Road wheels on our tracked robot run in mud, and the seals of their ball bearings need covering. The same piece must space the wheel from the arm beside it. Twelve per robot, 3,600 a year.

From the bearing's outer face, along the axle:

- The bearing is 47 mm across and flush with the wheel's hub. Its inner ring is 28.6 mm across and stands still; everything outside that turns.
- The axle is 20 mm.
- The arm's inner face is 7.3 mm away.

Wheel, axle and two of these pieces go up into the arms together, from below. An M12 bolt then draws the arm in and clamps the stack with up to 38 kN. The clamp load must go through the inner ring alone.

The clamp load and the seal want different diameters, so the piece is a stepped ring. A boss 28 mm across stays within the 28.6 mm inner ring. Its area over the 20.5 mm bore is 286 mm², so 38 kN gives 133 MPa, which S235 stands.

Behind the boss a 54 mm disc covers the 47 mm bearing and its seal. The boss is 1.5 mm high, which keeps the disc that far off the turning parts.

Total length is 7 mm. The 0.3 mm left to the arm lets the stack slide in before the bolt closes it. A 1 mm bevel on the arm side leads the disc past the arm's edge.

All of it is round, so it is turned from bar and parted off, then zinc plated against the wet.

The part in OpenSCAD (millimetres):

```openscad
// Mud shield.

$fn = 96;

shield_d = 54;
shield_l = 7;
shield_gap = 1.5;
shield_edge = 1;
spacer_d = 28;
spacer_bore = 20.5;

// Bears on the inner ring only, and covers the seal; its bevel leads it in
// between the arms. The arm's side is z = 0, the bearing's outer face z = 7.
module shield_section() {
    rim = shield_d / 2;
    face = shield_l - shield_gap;

    polygon([
        [spacer_bore / 2, 0],
        [rim - shield_edge, 0],
        [rim, shield_edge],
        [rim, face - 0.5],
        [rim - 0.5, face],
        [spacer_d / 2, face],
        [spacer_d / 2, shield_l],
        [spacer_bore / 2, shield_l]
    ]);
}

rotate_extrude()
    shield_section();
```
